A ball nut pushes a machine table through this housing. Datum: the screw's axis, at the face where the nut's flange seats. Left and right are as seen from the back, looking toward that face.

- Nut: body 22 mm in diameter, reaching 28 mm back; flange 42 mm wide and 29 mm high; four M4 screws on a 32 mm circle, 30° above and below horizontal. It must shift 0.4 mm any way to find the screw's line.
- Table arm: a flat face 48 mm to the left, with M5 screws 7 and 23 mm back, at heights of −7 and 20 mm.
- End buffers, 10 mm in diameter, meet the housing 10 mm right and 22 mm up. Their faces are 186 mm apart, and the stroke between them is 156 mm.
- Limit switches, 8 mm in diameter, sense it 10 mm left and 22 mm up.
- Thrust: 600 N, 1,200 N at peak.
- The base lies 36 mm below the axis.
- Quantity: 40 a year.

The stroke fixes the length: 186 − 156 = 30 mm. Both end faces must also catch the buffers and show metal to the switches. The buffers reach 27 mm above the axis, so the block goes up to 28 mm. Below, 15 mm covers the flange. To the right it ends at 22 mm, and to the left it reaches the arm at 48 mm, so no spacer is needed.

The bore is 23 mm for a 22 mm nut, which leaves the 0.4 mm of shift. The nut is tightened where it finds the screw's line.

At peak the offset thrust makes 1,200 × 48 = 57.6 N m. Screws 16 mm apart, two in each row, take it with about 1.8 kN each, which M5 bears. Their threads are 11.5 mm deep.

I mill it from 6061-T6, outline and bore in one set-up, so that the bore is parallel to the arm's face.

The part in FreeCAD (millimetres):

```python
"""Y nut housing. The origin lies on the screw's axis at the back face; x points to the face where the nut's flange seats, at x = 30, y to the left and z up."""

from math import ceil, cos, radians, sin

import FreeCAD as App
import Part
from FreeCAD import Vector

RIGHT = Vector(1, 0, 0)
FAR = Vector(0, 1, 0)
PITCH = {4: 0.7, 5: 0.8}
LEAD_IN = 0.5


def grid(xs, ys, zs):
    return [(x, y, z) for x in xs for y in ys for z in zs]


def polar(radius, angle):
    return radius * cos(radians(angle)), radius * sin(radians(angle))


def hole(points, way, d, depth):
    """Cutters that go in from points on a face whose outward normal is way."""
    return [Part.makeCylinder(d / 2, depth, Vector(*point), -way) for point in points]


def countersink(points, way, d, depth):
    return [Part.makeCone(d / 2, d / 2 - depth, depth, Vector(*point), -way) for point in points]


def seat(points, way, d, depth):
    """A bore that takes a bearing, pilot or pin, with its lead-in."""
    return hole(points, way, d, depth) + countersink(points, way, d + 2 * LEAD_IN, LEAD_IN)


def tapped(points, way, size, depth):
    """A blind thread; its core hole goes three pitches further."""
    core = hole(points, way, round(size - PITCH[size], 2), depth + 3 * PITCH[size])
    return hole(points, way, size, depth) + core


def thread_depth(size, length, grip):
    """Full thread: a pitch and a half past the tip."""
    return ceil(2 * (length - grip + 1.5 * PITCH[size])) / 2


HOUSING_L, HOUSING_W, HOUSING_ZS, NUT_D, NUT_FLANGE_T, ARM_OFFSET = 30, 44, (-15, 28), 22, 8, 48
Y_ARM_T = 20
NUT_SCREWS = [(HOUSING_L, *polar(16, a)) for a in (30, 150, 210, 330)]
Y_HOUSING_SCREWS = grid((7, HOUSING_L - 7), [ARM_OFFSET], (-7, 20))
reach = ARM_OFFSET

part = Part.makeBox(
    HOUSING_L,
    HOUSING_W / 2 + reach,
    HOUSING_ZS[1] - HOUSING_ZS[0],
    Vector(0, -HOUSING_W / 2, HOUSING_ZS[0]),
)
cutters = seat([(HOUSING_L, 0, 0)], RIGHT, NUT_D + 1, HOUSING_L)
cutters += tapped(NUT_SCREWS, RIGHT, 4, thread_depth(4, 16, NUT_FLANGE_T))
cutters += tapped(Y_HOUSING_SCREWS, FAR, 5, thread_depth(5, 30, Y_ARM_T))
for cutter in cutters:
    part = part.cut(cutter)

result = part.removeSplitter()
Part.show(result)
```
